Under each wing of a drone is a servo opening of 52 × 46 mm in a 0.75 mm ASA skin that is nearly flat there. It needs a cover that comes off when the servo is changed and disturbs the air as little as possible.

From the opening's centre, the servo's pivot lies 8 mm forward and 15 mm outboard, about 10 mm above the cover. Its arm, 1.5 mm thick and 5.6 mm wide, hangs down through the cover and swings ±20 degrees fore and aft. Sun, rain and grit reach it. Plan for 400 a year.

The arm's swing sets the one opening. At the cover's outer face it moves 3.8 mm each way, and its half width adds 3 mm. A round-ended slot of 26 × 8 mm leaves about 6 mm at each end and 3 mm on each side.

The plate is 64 × 58 mm, a lap of 6 mm all round, which is enough for double-sided tape. Screws would need bosses in a 0.75 mm skin, and the tape peels off for service. The corners are rounded to 8 mm so that they do not lift.

It is laser-cut from the same 0.75 mm ASA as the skin: it expands with it, bends to its slight curve, and stands only its own thickness and the tape's proud of the wing.

CAD program (CadQuery, mm):

```python
"""Servo cover."""

import cadquery as cq

WING_SKIN = 0.75
LINK_L = 62
SERVO = (30, 10, 30)
SERVO_AXIS = 7
SERVO_BAY, COVER_LAP, ARM_SLOT = (52, 46), 6, (26, 8)
SERVO_MID = LINK_L + SERVO_AXIS - SERVO[0] / 2

cover = (
    cq.Workplane("XY")
    .box(
        SERVO_BAY[0] + 2 * COVER_LAP,
        SERVO_BAY[1] + 2 * COVER_LAP,
        WING_SKIN,
        centered=(True, True, False),
    )
    .edges("|Z")
    .fillet(8)
    .faces(">Z")
    .workplane(origin=(0, 0, 0))
    .pushPoints([(LINK_L - SERVO_MID, SERVO[2] / 2)])
    .slot2D(*ARM_SLOT)
    .cutThruAll()
)

result = cover
```
